- A robot slides this under a standing paper cup's rim from the side, lifts the cup, and carries and tips it gently. Nothing moves to grip the cup.
- Cup: 8 oz, base 56 mm, widening evenly to 81 mm at 82 mm height, then a rolled rim of 85. Full weight 0.25 kg.
- Holder: an upright blade 10 mm thick and 21 mm high, ending 79 mm from the robot's tool face. From 49 mm inward its top edge climbs toward that face, 18 mm over 31 mm. It has two 4.5 mm cross holes 10.5 mm above its lower edge, 46 and 65 mm from that face.
- Cup's axis: 132 mm from the tool face.
- The part may begin no nearer than 35 mm from the tool face.
- Coffee and milk run over it; it is wiped daily.
- Quantity: 300 a year.

The cup's own taper can do the gripping. A 74 mm bore meets the cup 59 mm above its base, so the cup seats by its weight. The mouth is 71 mm wide, which the lowest 49 mm of the cup pass. The fork goes in with its top 44 mm above the cup's base, which leaves 0.8 mm each side, rises about 15 mm, and then the cup cannot slide out forward.

I mill it from 6061-T6 plate, since the whole outline can be cut from above, and anodise it. The ring is 3 mm thick and 21 mm high. Its arms reach 15 mm past the cup's axis and thin to about 1.6 mm at the tips, the spot most easily bent.

The shank is 20 mm wide with a 10.1 mm slot for the blade, so each cheek is about 5 mm. Two countersunk M4 screws pass one cheek and the blade, and thread into the other cheek. Side corners are rounded to 6 mm for wiping.

The part in OpenSCAD (millimetres):

```openscad
// Cup fork.

$fn = 192;

CLEAR_M4 = 4.5;
SINK_M4 = 8.96;  // ISO 10642
TONGUE_T = 10;
FORK_H = 21;
FORK_SHANK = 20;
FORK_START = 38;
FORK_SLOT = 89;
FORK_AT = 132;
FORK_BORE = 74;
FORK_MOUTH = 71;
FORK_WALL = 3;
FORK_TIPS = 15;
FORK_ROUND = 6;
FORK_SCREWS = [46, 65];
eps = 0.01;

module hole(d, depth) {
    translate([0, 0, -depth]) cylinder(d = d, h = depth + eps);
}

// Hole for a flush ISO 10642 M4 screw.
module countersunk(depth) {
    sink = (SINK_M4 - CLEAR_M4) / 2;
    translate([0, 0, -sink])
        cylinder(r1 = CLEAR_M4 / 2, r2 = SINK_M4 / 2 + eps, h = sink + eps);
    hole(CLEAR_M4, depth);
}

// The cup fork from above: x runs out from the tool face.
module fork_sketch() {
    slot_w = TONGUE_T + 0.1;
    difference() {
        // fillets where the shank meets the ring
        offset(r = -6) offset(delta = 6) union() {
            translate([FORK_AT, 0]) circle(FORK_BORE / 2 + FORK_WALL);
            translate([FORK_START - eps, -FORK_SHANK / 2])
                square([FORK_AT - FORK_START + eps, FORK_SHANK]);
        }
        translate([FORK_AT, 0]) {
            circle(FORK_BORE / 2);  // an 8 oz paper cup (base 56, rim 85, 85 high) hangs in it
            translate([0, -FORK_MOUTH / 2])
                square([FORK_BORE, FORK_MOUTH]);  // the cup's lowest 49 mm pass the mouth
        }
        translate([0, -slot_w / 2]) square([FORK_SLOT - slot_w / 2, slot_w]);
        translate([FORK_SLOT - slot_w / 2, 0]) circle(d = slot_w);
    }
}

// The fork from the side, with rounded corners at both ends.
module fork_side() {
    translate([(FORK_START + FORK_AT + FORK_TIPS) / 2, 0])
        offset(r = FORK_ROUND)
            square([FORK_AT + FORK_TIPS - FORK_START - 2 * FORK_ROUND,
                    FORK_H - 2 * FORK_ROUND], center = true);
}

module fork_screw_places() {
    for (x = FORK_SCREWS)
        translate([x, -FORK_SHANK / 2, 0]) rotate([90, 0, 0]) children();
}

module fork() {
    difference() {
        intersection() {
            linear_extrude(FORK_H + 2, center = true) fork_sketch();
            rotate([90, 0, 0])
                linear_extrude(2 * FORK_BORE, center = true) fork_side();
        }
        fork_screw_places() {
            countersunk(FORK_SHANK / 2);
            hole(4, FORK_SHANK + eps);
        }
    }
}

fork();
```
